This part carries a robot's torso, 45 kg with its loads, along an 84 mm slot in the front of a mast; behind the slot's 5 mm lips lies a track 116 mm wide and 40.6 mm deep for four rollers, 40 mm across and 16.5 mm wide, on M10 axles 55 and 415 mm above the part's foot. The torso's plate lies 10 mm in front of the lips and takes six M6 screws, 46 mm either side of the middle at 275, 345 and 415 mm, while a 56 mm rope pulley on an M10 screw at 230 mm, directly behind the lips' front plane, pulls up with 1,800 N. Two bundles of 2.7 mm cores come from brackets in the lowest 40 mm, pass behind nothing that moves, and leave forward at 290 mm; level arms tilt the part with 183 N m, 30 are needed a year, and a tool may cost €5,000. Screwed on from behind are a bar for the energy chains' brackets (two M3, 11 mm either side of the middle at 16 mm), a cover over the cores (three M3 in the middle at 105, 165 and 313 mm) and a rope keeper (two M4, 6 mm either side at 195 mm). In front, a tab and the plate under the pulley screw's head take one M5 each, in the middle at 20 and 202 mm.

Rollers, cores and torso all want the same section over the full height, so one extrusion die in 6063-T6 does most of the work. The 470 mm length is sawn and drilled in a jig.

The front plate is 106 mm wide and 6 mm thick, and stays 4 mm clear of the lips. Two 6 mm fins pass through the slot with 2 mm to spare each side and carry the axles. The tilting load puts 183 / 0.36 / 2 ≈ 250 N on each roller. An M10 thread gets only four turns in a fin, so there is room behind it for a lock nut.

A step in the middle makes the plate 10 mm thick under the pulley's screw. Between step and fins run two lanes, 16 mm wide with a 4 mm floor, where the cores pass in front of the pulley. A 1 mm groove in the front face leaves 3 mm of that floor beside the step. The fins are milled away over the lowest 42 mm for the brackets. Two 24 mm holes let the cores out.

The part in CadQuery (millimetres):

```python
"""Carriage. z counts from the ground, with the part's foot at 1120; y = 0 is the front plane of the mast's lips, and -y points forward."""

import math
import cadquery as cq

PITCH = {2: 0.4, 2.5: 0.45, 3: 0.5, 4: 0.7, 5: 0.8, 6: 1, 8: 1.25, 10: 1.5, 12: 1.75}
TAP_DRILL = {2: 1.6, 2.5: 2.05, 3: 2.5, 4: 3.3, 5: 4.2, 6: 5, 8: 6.8, 10: 8.5, 12: 10.2}
LIP_T = 5
ROLLER_D = 40
TRACK_PLAY = 0.6
FRONT_FIN_X = 40
FIN_T = 6
FRONT_TRACK_Y = LIP_T + (ROLLER_D + TRACK_PLAY) / 2
CARRIAGE_ROLLERS = (1175, 1535)
FRONT_FIN_TIP = FRONT_TRACK_Y + 10
FRONT_FIN_FOOT = CARRIAGE_ROLLERS[0] - 13
CARRIAGE_PULLEY_Z = 1350
KEEPER_SCREWS = [(-6, 35), (6, 35)]
CARRIAGE_FOOT, CARRIAGE_TOP, CARRIAGE_HALF, CARRIAGE_FRONT, CARRIAGE_T = 1120, 1590, 53, -10, 6
CARRIAGE_TAB_Z = 1140
GUARD_SCREW_DROP = 28
CHEST_CABLE_Z = 1410
HARNESS_HOLE = 24
CHEST_CABLE_X = 21
BRACKET_L = 28
CARRIAGE_BRACKET_Z = CARRIAGE_FOOT + 2 + BRACKET_L / 2
CHAIN_BAR_SCREWS = (-11, 11)
STEP_HALF = 18
LANE_FLOOR = -6
LANE_SCREWS = (1225, 1285, 1433)
CARRIAGE_HOLE_AT = (30, 1205)
ADAPTER_SCREWS = [(x, z) for x in (-46, 46) for z in (1395, 1465, 1535)]


def both_sides(half):
    return [*half, *[(-x, y) for x, y in reversed(half)]]


def tap(size, depth):
    """A blind thread, with its tap drill three pitches deeper."""
    r, deep = TAP_DRILL[size] / 2, depth + 3 * PITCH[size]
    tip = deep + r / math.tan(math.radians(59))
    return (
        cq.Workplane("XY")
        .polyline([(0, 0), (size / 2, 0), (size / 2, -depth), (r, -depth), (r, -deep), (0, -tip)])
        .close()
        .revolve(360, (0, 0), (0, 1))
    )


face, back, fin = CARRIAGE_FRONT, CARRIAGE_FRONT + CARRIAGE_T, FRONT_FIN_X - FIN_T
grooves = [p for x in (19, 38) for p in ((x - 2, face), (x - 1, face + 1), (x + 1, face + 1), (x + 2, face))]
half = [*grooves, (CARRIAGE_HALF, face), (CARRIAGE_HALF, back), (FRONT_FIN_X, back), (FRONT_FIN_X, FRONT_FIN_TIP),
        (fin, FRONT_FIN_TIP), (fin, LANE_FLOOR), (STEP_HALF, LANE_FLOOR), (STEP_HALF, 0)]

part = (
    cq.Workplane("XY", origin=(0, 0, CARRIAGE_FOOT))
    .polyline(both_sides(half))
    .close()
    .extrude(CARRIAGE_TOP - CARRIAGE_FOOT)
)
part = (
    part.edges("|Z")
    .filter(lambda e: e.Center().y > back - 0.1 or abs(e.Center().x) > CARRIAGE_HALF - 0.1)
    .fillet(1)
)
part = part.edges("|Z").filter(lambda e: abs(e.Center().y - LANE_FLOOR) < 0.01).fillet(0.5)

# room for the chains' brackets
part = part.cut(
    cq.Workplane("XY", origin=(0, 0, CARRIAGE_FOOT))
    .box(2 * CARRIAGE_HALF, FRONT_FIN_TIP, FRONT_FIN_FOOT - CARRIAGE_FOOT, centered=(True, False, False))
)

part = part.cut(
    cq.Workplane("YZ")
    .pushPoints([(FRONT_TRACK_Y, z) for z in CARRIAGE_ROLLERS])
    .circle(10 / 2)
    .extrude(FRONT_FIN_X + 1, both=True)
)

front = cq.Workplane("XZ", origin=(0, face, 0))
for d, depth, spots in (
    (10, -face, [(0, CARRIAGE_PULLEY_Z)]),
    (5, -face, [(0, CARRIAGE_TAB_Z), (0, CARRIAGE_PULLEY_Z - GUARD_SCREW_DROP)]),
    (4, -face, [(x, CARRIAGE_PULLEY_Z - z) for x, z in KEEPER_SCREWS]),
    (HARNESS_HOLE, -face, [(s * CHEST_CABLE_X, CHEST_CABLE_Z) for s in (-1, 1)]),
    (2.5, LANE_FLOOR - face, [(s * CARRIAGE_HOLE_AT[0], CARRIAGE_HOLE_AT[1]) for s in (-1, 1)]),
    (6, CARRIAGE_T, ADAPTER_SCREWS),
):
    part = part.copyWorkplane(front).pushPoints(spots).hole(d, depth)

thread = tap(3, 6.8)
for x, z in [*[(x, CARRIAGE_BRACKET_Z) for x in CHAIN_BAR_SCREWS], *[(0, z) for z in LANE_SCREWS]]:
    part = part.cut(thread.translate((x, 0, z)))

result = part
```
